Please design the post that holds a copper collector ring inside the tap changer's glass-epoxy cylinder. All radii are from the cylinder's axis. The bore is 190 and the wall 10 thick, with a 10.2 hole at each post. A shoulder screw comes in from outside: its 10 mm shoulder ends at radius 189, and its M8 thread runs on to radius 176. The ring is level with the hole, 10 high, with its outer edge at 175, and rolled, so not perfectly round. Post and ring become one piece before they go in.

Four of these, with a terminal block, carry each ring. A sliding contact carrier rests on the ring at radius 157, so allow 100 N up or down there on one post. Its fingers sweep out to radius 168; stay outside that. It all sits in oil at up to 100 °C. We need 3,600 a year.

The post has to bridge from the ring to the wall and hold the ring level. I turn it from copper bar, 28 mm across, because copper brazes readily to the ring and expands with it.

A slot 10.1 wide and 6 deep goes over the ring's edge. Its floor lies at radius 175.5, half a millimetre beyond the ring, so the slot takes up the ring's error while a jig sets the posts' outer ends. Those ends are rounded to radius 189.8 to lie on the bore with 0.2 to spare for getting the ring in.

The M8 thread runs through to the slot. A 10.2 counterbore, 2.3 deep, lets the screw's shoulder enter without bottoming, so the screw clamps the post to the wall. With 100 N at the ring, some 33 mm inside the wall, the tilting moment is 3.3 N m. Over the 14 mm radius of the foot that is about 240 N, far below an M8's clamping force.

The part in build123d (millimetres):

```python
"""Ring post. z points outward from the cylinder's outer face, so z = 0 is radius 200; x lies along the cylinder's axis."""

from build123d import *

TUBE_R = 200
BORE_R = 190
WALL_HOLE = 10.2
CONTACT_OUT = 175
CONTACT_T = 10
POST_D, POST_R, POST_FLOOR, POST_END = 28, 169.5, CONTACT_OUT + 0.5, BORE_R - 0.2  # a jig sets the posts' ends while they are brazed; their slots take up the ring's error
UP, DOWN = (Align.CENTER, Align.CENTER, Align.MIN), (Align.CENTER, Align.CENTER, Align.MAX)


def at_z(z, az=0):
    return Pos(0, 0, z) * Rot(0, 0, az)


def holes(places, diameter, depth):
    with Locations(*places):
        Cylinder(diameter / 2, depth, align=DOWN, mode=Mode.SUBTRACT)


def bosses(places, diameter, height):
    with Locations(*places):
        Cylinder(diameter / 2, height, align=UP)


def fork(floor):
    """The slot that is brazed over the ring"""
    with Locations((0, 0, floor - TUBE_R)):
        Box(CONTACT_T + 0.1, 40, 20, align=DOWN, mode=Mode.SUBTRACT)


def post_ends():
    """The slot for the ring, and the rounded end that lies on the wall."""
    fork(POST_FLOOR)
    with Locations(Pos(0, 0, -TUBE_R) * Rot(0, 90, 0)):
        Cylinder(POST_END, TUBE_R, mode=Mode.INTERSECT)


with BuildPart() as p:
    bosses([at_z(POST_R - TUBE_R)], POST_D, BORE_R - POST_R)
    post_ends()
    holes([at_z(BORE_R - TUBE_R)], 8, BORE_R - POST_R)
    holes([at_z(BORE_R - TUBE_R)], WALL_HOLE, 2.5)

result = p.part
```
